- Closes the front of a hollow actuator rod and gives the tool plate something to bolt to.
- Datum: the rod's front face, z = 0, with z running back into the rod.
- Rod: 16 mm outside, tapped M14 x 1 for 9.5 mm.
- Tool plate: its back lies at z -8. An M5 bolt on the axis reaches back to z 0.
- A drive screw turns inside the rod. Its tip, 9.6 mm across, comes forward to z 7.6 in the worst overrun and must touch nothing.
- During assembly a 16 mm bush and a lip seal are slid on over this piece.
- It must be held with a spanner while the rod's threads are tightened.
- Axial force from the drive 74 N at most. Indoor air, bare to view.
- Yearly need: 3,000.

The plate's place sets an 8 mm head, and I give it an 8 mm nose with M14 x 1 thread behind a 2 mm relief, which suits the tapped depth. The nose would then end at z 8, in the way of the screw's tip at 7.6. A recess 10.5 mm wide and 1.5 mm deep in its end puts the bottom at z 6.5, so 1.1 mm stays free.

The M5 thread is 10 mm deep for 8 mm of bolt. Its drill point still leaves about 1.6 mm of metal before the recess.

The head is 15.8 mm across, under the 16 mm bush, and steps down to a chamfered 13.8 mm tip that leads the seal on. Four flats, 14 mm across and 4.5 mm long, take an ordinary spanner.

Small steel threads that get tightened hard and a round shape mean turning from free-cutting steel. The flats are milled, and nickel plating keeps rust off.

The part in build123d (millimetres):

```python
"""Rod socket. Here z = 0 is its front end, against the tool plate; the rod's front face, the brief's datum, lies at z = 8."""

from build123d import *

EDGE, LEAD_IN = 0.3, 0.5
PITCH = {2: 0.4, 2.5: 0.45, 3: 0.5, 4: 0.7, 5: 0.8}
RUN_OUT = 2  # pitches drilled beyond a thread
POINT = 0.3  # height of a drill's point, in diameters


def shaft(d, z0, z1, c0=0, c1=0):
    """One diameter of a turned outline, chamfered by c0 and c1 at its ends."""
    return [(d - 2 * c0, z0)] * bool(c0) + [(d, z0 + c0), (d, z1 - c1)] + [(d - 2 * c1, z1)] * bool(c1)


ROD_D = 16
ROD_THREAD = 14
NOSE_L = 8
RELIEF_D, RELIEF_W = 12.5, 2
SOCKET_D, SOCKET_HEAD, SOCKET_FLATS, SOCKET_FLATS_L, SOCKET_TAP = 15.8, 8, 14, 6, (5, 10)
SOCKET_L, SOCKET_TIP_D, SOCKET_TIP_L = SOCKET_HEAD + NOSE_L, 13.8, 1.5
SOCKET_RECESS = (10.5, 1.5)  # takes the drive screw's tip in the worst overrun
SOCKET_END = shaft(SOCKET_TIP_D, 0, SOCKET_TIP_L, EDGE) + shaft(SOCKET_D, SOCKET_TIP_L, SOCKET_HEAD, LEAD_IN, 0.2)
SOCKET_OUTSIDE = (SOCKET_END + shaft(RELIEF_D, SOCKET_HEAD, SOCKET_HEAD + RELIEF_W)
                  + shaft(ROD_THREAD, SOCKET_HEAD + RELIEF_W, SOCKET_L, 0, 0.7))


def section(*outlines):
    """Half section of a turned piece: its outside, and its inside if it is hollow."""
    outside = outlines[0]
    inside = outlines[1] if len(outlines) > 1 else [(0, outside[0][1]), (0, outside[-1][1])]
    points = list(dict.fromkeys((round(d / 2, 4), round(z, 4)) for d, z in outside + inside[::-1]))
    with BuildSketch(Plane.XZ) as sketch:
        Polygon(*points, align=None)
    return sketch.sketch


def turned(*outlines):
    with BuildPart() as piece:
        revolve(section(*outlines), Axis.Z)
    return piece.part


def drilled(d, depth):
    """Start of a drilled hole's outline: its point, up to the full diameter at depth below z = 0."""
    return [(0, -depth - POINT * d), (d, -depth)]


def tapped_hole(d, depth):
    core = d - PITCH[d]
    return turned(drilled(core, depth + RUN_OUT * PITCH[d]) + [(core, -depth)] + shaft(d, -depth, 0))


def facing_front(z, points):
    """Places on a face at z that looks toward the tool plate."""
    return [Location((x, y, z), (180, 0, 0)) for x, y in points]


with BuildPart() as socket:
    revolve(section(SOCKET_OUTSIDE), Axis.Z)
    with BuildSketch():
        Circle(ROD_D)
        Rectangle(SOCKET_FLATS, SOCKET_FLATS, mode=Mode.SUBTRACT)
    extrude(amount=SOCKET_FLATS_L, mode=Mode.SUBTRACT)
    with Locations(*facing_front(0, [(0, 0)])):
        add(tapped_hole(*SOCKET_TAP), mode=Mode.SUBTRACT)
    with Locations((0, 0, SOCKET_L)):
        Hole(SOCKET_RECESS[0] / 2, SOCKET_RECESS[1])

result = socket.part
```
